The side cover of a pool cleaner has a shallow recess for a dark decorative plate, which must never come loose or rattle.

Take the middle of the plate's straight lower edge as datum, x along it and z up. The recess is a circular segment, 196 mm long and 25.6 mm high, from z = -0.3 to 25.3, with its two tips then rounded to a 1.1 mm radius. It is 0.7 mm deep in a face that curves on a 400 mm radius about a horizontal axis; the crown of that face lies 69 mm below the datum.

Four holes of 4 mm go through at (±66, 6) and (±26, 13). Their bosses, 8 mm across, end 4 mm behind the cover's face, with 3 mm free behind them. In front, stand no more than 4 mm proud.

Sun, chlorine and scrapes along the pool wall are normal. The cover is ASA. 40,000 a year.

The plate is moulded in ASA, the cover's own plastic, so both swell and age alike. Hot-staked studs hold it: no screw shows and nothing can work loose.

It leaves 0.3 mm all round in the recess and follows the 400 mm curve. The field is 2 mm thick, 0.7 mm of it sunk, so a scrape along a wall meets little edge. A bead up to 3.5 mm wide along the arched edge rises 1 mm higher, to 2.3 mm over the cover. It stiffens the long thin plate and draws the outline.

Four 3.8 mm studs pass the 4 mm holes. As moulded they stand about 6 mm out of the bosses. A hot punch forms that length into heads 7.2 mm across and 2 mm high, which fit the 3 mm behind.

The model, in OpenSCAD:

```openscad
// Arch trim, drawn in its place on the product: the brief's datum lies at x = 0, z = 129, and +y looks out of the cover.
// The studs are drawn with their heads formed; staked = false gives them as moulded.

$fn = 96;

FACE_Y = 209;
FACE_Z = 60;
FACE_R = 400;
ARCH_TRIM_Z = 129;
ARCH_TRIM_HALF = 97;
ARCH_TRIM_RISE = 25;
ARCH_TRIM_BEAD = 3.5;
TRIM_PEG = 3.8;
TRIM_GRIP = 4;
ARCH_PEGS = [[-66, 135], [-26, 142], [26, 142], [66, 135]];

staked = true;

function circle_z(top, r, x) = top - r + sqrt(r * r - x * x);

function face_y(z) = circle_z(FACE_Y, FACE_R, z - FACE_Z);

module behind_face(depth = 0) {
    translate([0, FACE_Y - FACE_R, FACE_Z])
        rotate([0, 90, 0])
            cylinder(r = FACE_R - depth, h = 500, center = true, $fn = 720);
}

// The arch's outline, x across and z up, with its two sharp ends rounded.
module arch_trim_outline() {
    r = (pow(ARCH_TRIM_HALF, 2) + pow(ARCH_TRIM_RISE, 2)) / (2 * ARCH_TRIM_RISE);
    fillet = 0.8;
    centre_z = ARCH_TRIM_Z + ARCH_TRIM_RISE - r;
    end_z = ARCH_TRIM_Z + fillet;
    end_x = sqrt(pow(r - fillet, 2) - pow(end_z - centre_z, 2));
    start = atan2(end_z - centre_z, end_x);
    steps = 120;
    hull() {
        polygon([for (i = [0:steps])
            let (a = start + (180 - 2 * start) * i / steps)
            [r * cos(a), centre_z + r * sin(a)]]);
        for (side = [-1, 1])
            translate([side * end_x, end_z])
                circle(r = fillet);
    }
}

// The outline carried from y = 185 to y = 215.
module arch_trim_blank() {
    translate([0, 215, 0])
        rotate([90, 0, 0])
            linear_extrude(height = 30)
                arch_trim_outline();
}

// A stud through the cover, with the head that a hot punch gives it, or as it is moulded.
module trim_peg(x, z, staked) {
    back = face_y(z) - TRIM_GRIP;
    r = TRIM_PEG / 2;
    head = [[0, back - 2], [2.4, back - 2], [3.6, back - 0.7], [3.6, back]];
    // the moulded stud stands proud by the length that fills the head
    head_volume = PI * (1.3 * (2.4 * 2.4 + 2.4 * 3.6 + 3.6 * 3.6) / 3 + 0.7 * 3.6 * 3.6);
    proud = head_volume / (PI * pow(r - 0.03, 2));
    tip = staked ? head : [[0, back - proud], [r - 0.06, back - proud]];
    translate([x, 0, z])
        rotate([-90, 0, 0])
            rotate_extrude()
                polygon(concat(tip, [
                    [r, back],
                    [r + 0.05, face_y(z) + 0.4],
                    [0, face_y(z) + 0.4]
                ]));
}

union() {
    difference() {
        intersection() {
            arch_trim_blank();
            behind_face(-2.3);
        }
        behind_face(0.7);
        // leaves the bead standing along the arch
        difference() {
            translate([0, 0, -ARCH_TRIM_BEAD])
                arch_trim_blank();
            behind_face(-1.3);
        }
    }
    for (peg = ARCH_PEGS)
        trim_peg(peg[0], peg[1], staked);
}
```
